Two pressed handles of a pair of snips hinge on this pin. It passes through four ears, and a loose sleeve that carries a spring coil sits in the middle.

Depths from the outer face of the near ear:
- Near outer ear: 0 to 2 mm, 6.65 mm hole.
- Inner ears: 2.5 to 4.5 and 15.5 to 17.5 mm, 6.65 mm holes.
- Sleeve between them: 6.7 mm bore.
- Far outer ear: 18 to 20 mm, 4.65 mm hole.

What it must do:
- hold the ears together for good, yet let them turn freely over 42 degrees;
- carry 2.0 kN between the inner and outer ears, shared by the two sides;
- resist wear from grit and rain;
- stay low outside, where gloves pass.

Annual need: 20,000.

The joint is never adjusted, so a one-piece rivet is enough. It is cold headed in C10C, with a 6.5 mm shank that gives 0.15 mm of play in the ears.

The danger is that closing the rivet clamps the joint. The shank therefore stops at 18 mm, against the inner face of the far ear, and a 4.5 mm tenon goes on through. Peening swells the tenon in its hole and grips that ear against the step. The 1 mm of total side play between the ears remains.

Each side carries 1.0 kN. In the tenon, the weakest section in shear, that is 1,000/17 = 59 MPa. The shank is case-hardened against wear, while the tenon is kept soft so that it can be peened. The head is 9 mm across and only 2 mm high, with a rounded rim, and the peened end stands 1.3 mm proud. The rivet is blackened and greased at assembly.

CAD program (CadQuery, mm):

```python
"""Handle rivet."""

import cadquery as cq

SHEET = 2
WIDTH = 15
EAR_PLAY = 0.5
HINGE_HEAD_D = 9
RIVET_HEAD_H = 2
HEAD_R = 0.6
RIVET_D = 6.5
WALL_PLAY = 0.15
TENON_D, PEEN_D, PEEN_H, PEEN_R = 4.5, 7, 1.3, 1  # the soft tenon swells in the far wall and grips it against a step, so the joint stays free
JOGGLE = SHEET + EAR_PLAY
head = HINGE_HEAD_D
grip = WIDTH + 2 * JOGGLE

pin = (
    cq.Workplane("XY")
    .circle(head / 2)
    .extrude(RIVET_HEAD_H)
    .faces(">Z")
    .edges()
    .fillet(HEAD_R)
    .faces("<Z")
    .workplane()
    .circle(RIVET_D / 2)
    .extrude(grip - SHEET)
    .faces("<Z")
    .workplane()
    .circle((TENON_D + WALL_PLAY) / 2)
    .extrude(SHEET)
    .faces("<Z")
    .workplane()
    .circle(PEEN_D / 2)
    .extrude(PEEN_H)
    .faces("<Z")
    .edges()
    .fillet(PEEN_R)
)

result = pin
```
